Design the upper half of the skirt wall across the robot's rear, ten a year. It closes the chassis from view and forms the lower lip of a slot through which laser scanners look out.

The wall's middle follows this path from the centre to each side: radius 2,400 for 5 degrees, 5 mm straight, radius 93 for 70 degrees, 8 mm straight. The lower half ends 181 mm above the floor; leave a 2 mm seam.

The slot's lower lip is at 263 mm all round the robot. At each rear corner, around 279 mm along the wall from the centre, stands a scanner about 50 mm wide. Hide as much of it as you can, but its view must stay free from 290 mm up. Blocks bonded behind the wall at 174 mm join the two halves; the screws that hold the wall pass through them, in notches in the lower half's top edge. Shoes and luggage will hit it.

Since the wall bends only in plan, I cut it flat from 4 mm ABS on a router and bend it hot over a form. A laser would melt the edge and give off hydrogen cyanide. It is then painted.

The strip begins at 183 mm, for the seam, and ends at 263 mm, level with the rest of the slot. It has no holes: the joining blocks are bonded behind it, and their screws lie in the lower half's notches, so nothing shows on this half.

At each corner a tab rises to 284 mm, which leaves 6 mm under the scanner's view. The middles of its sloping ends lie 238 and 320 mm along the wall, so it centres on the scanner. Each slope takes 25 mm of the wall's length. That leaves a top of about 57 mm between the bends, a little wider than the scanner. Rounding the bends leaves 48 mm of it level, and at the scanner's edges it has dropped by less than 0.1 mm. The bends of the outline are rounded to 12 mm, so that no sharp corner catches a sleeve or a cloth.

The model, in build123d:

```python
"""Rear upper band. z = 0 is the floor; y points to the rear, and the centre of the wall stands at y = 426."""

import math
from build123d import *

SEAM_GAP = 2
SKIRT_WALL = 4
SKIRT_SPLIT = 182
SKIRT_TOP = 263
SKIRT_FLAT = 5
FRONT_END = (-1, 443, 1200, 6, 188, 77, 6)
REAR_END = (1, 426, 2400, 5, 93, 70, 8)
TAB_RAMP = 25
TAB_ROUND = 12
LOW_TAB_TOP = 284
TABS = {FRONT_END: ((-47, 47),), REAR_END: ((238, 320), (-320, -238))}  # ramps' middles, along the wall
POCKET_DEPTH = 12
BUMPER_Z = 83
BUMPER_SCREW_X = 110
SPACER_D = 20
BUMPER_WAYS = (-BUMPER_SCREW_X, 0, BUMPER_SCREW_X)  # holes in the lower half, at BUMPER_Z; they pass below this part and cut nothing here
UP = (0, 0, 1)
ON_FLOOR = (Align.CENTER, Align.CENTER, Align.MIN)


def sin(degrees):
    return math.sin(math.radians(degrees))


def cos(degrees):
    return math.cos(math.radians(degrees))


def facing(at, way, x_dir=None):
    """A place at a point, with its z along way."""
    return Location(Plane(Vector(at), x_dir=x_dir, z_dir=Vector(way)))


def along_skirt(end, s, out=0):
    """The point s along a skirt end from its middle (toward +x), out from the middle of its wall, and the normal there."""
    way, reach, crown, crown_angle, corner, corner_angle, _ = end
    x, y, heading, left = 0, reach, 0, abs(s)
    for radius, size in ((crown, crown_angle), (0, SKIRT_FLAT), (corner, corner_angle), (0, 99)):
        run = min(left, math.radians(size) * radius if radius else size)
        new = heading + math.degrees(run / radius) if radius else heading
        x += radius * (sin(new) - sin(heading)) if radius else run * cos(heading)
        y += radius * (cos(new) - cos(heading)) if radius else -run * sin(heading)
        heading, left = new, left - run
    normal = Vector(math.copysign(sin(heading), s), way * cos(heading))
    return Vector(math.copysign(x, s), way * y) + normal * out, normal


def skirt_stations(end):
    """Where the arcs and flats of a skirt end meet, from one edge to the other."""
    _, _, crown, crown_angle, corner, corner_angle, last = end
    runs = (math.radians(crown_angle) * crown, SKIRT_FLAT, math.radians(corner_angle) * corner, last)
    half = [sum(runs[:k]) for k in range(1, 5)]
    return [-s for s in half[::-1]] + half


def skirt_line(end, out):
    s = skirt_stations(end)
    spans = [[along_skirt(end, v, out)[0] for v in (a, (a + b) / 2, b)] for a, b in zip(s, s[1:])]
    return [Edge.make_three_point_arc(*p) if k % 2 else Edge.make_line(p[0], p[2]) for k, p in enumerate(spans)]


def between(one, other):
    """The plan between two lines that run the same way."""
    return Face(Wire([*one, *other, Edge.make_line(one[0] @ 0, other[0] @ 0), Edge.make_line(one[-1] @ 1, other[-1] @ 1)]))


def across_wall(end, span, z_root, z_tip, ramp, radius):
    """A tab or notch whose two ends, at span, each stand square to the skirt's wall."""
    halves, back = [], math.copysign(10, z_root - z_tip)
    for s, way in zip(span, (1, -1)):
        at, normal = along_skirt(end, s)
        onward = (along_skirt(end, s + way * 0.01)[0] - along_skirt(end, s - way * 0.01)[0]).normalized()
        shape = ((-60, z_root + back), (-60, z_root), (-ramp / 2, z_root), (ramp / 2, z_tip), (170, z_tip), (170, z_root + back))
        face = Face(Wire.make_polygon([at - normal * 80 + onward * u + Vector(0, 0, z) for u, z in shape]))
        bends = [v for v in face.vertices() if abs((Vector(v) - at).dot(onward)) < 20 and (ramp or abs(v.Z - z_tip) < 1)]
        halves.append(Solid.extrude(face.fillet_2d(radius, bends), normal * 110))
    return halves[0] & halves[1]


def pierce(way, d, *spots, depth=10):
    """Holes along way through the sheet at each spot of the open part."""
    with Locations(*[facing(spot, way) for spot in spots]):
        Cylinder(d / 2, depth, mode=Mode.SUBTRACT)


end = REAR_END
bottom = SKIRT_SPLIT + SEAM_GAP / 2
top = SKIRT_TOP
tabs = TABS[REAR_END]
notches = ()

plan = between(skirt_line(end, SKIRT_WALL / 2), skirt_line(end, -SKIRT_WALL / 2))
with BuildPart() as band:
    with Locations((0, 0, bottom)):
        Box(1000, 1100, top - bottom, align=ON_FLOOR)
    for span in tabs:
        add(across_wall(end, span, top, LOW_TAB_TOP, TAB_RAMP, TAB_ROUND))
    for span in notches:
        add(across_wall(end, span, top + 5, top - POCKET_DEPTH, 0, 7), mode=Mode.SUBTRACT)
    extrude(plan, 300, dir=UP, mode=Mode.INTERSECT)
    for at, normal in (along_skirt(end, s) for s in BUMPER_WAYS):
        pierce(normal, SPACER_D + 2, at + Vector(0, 0, BUMPER_Z))

result = band.part
```
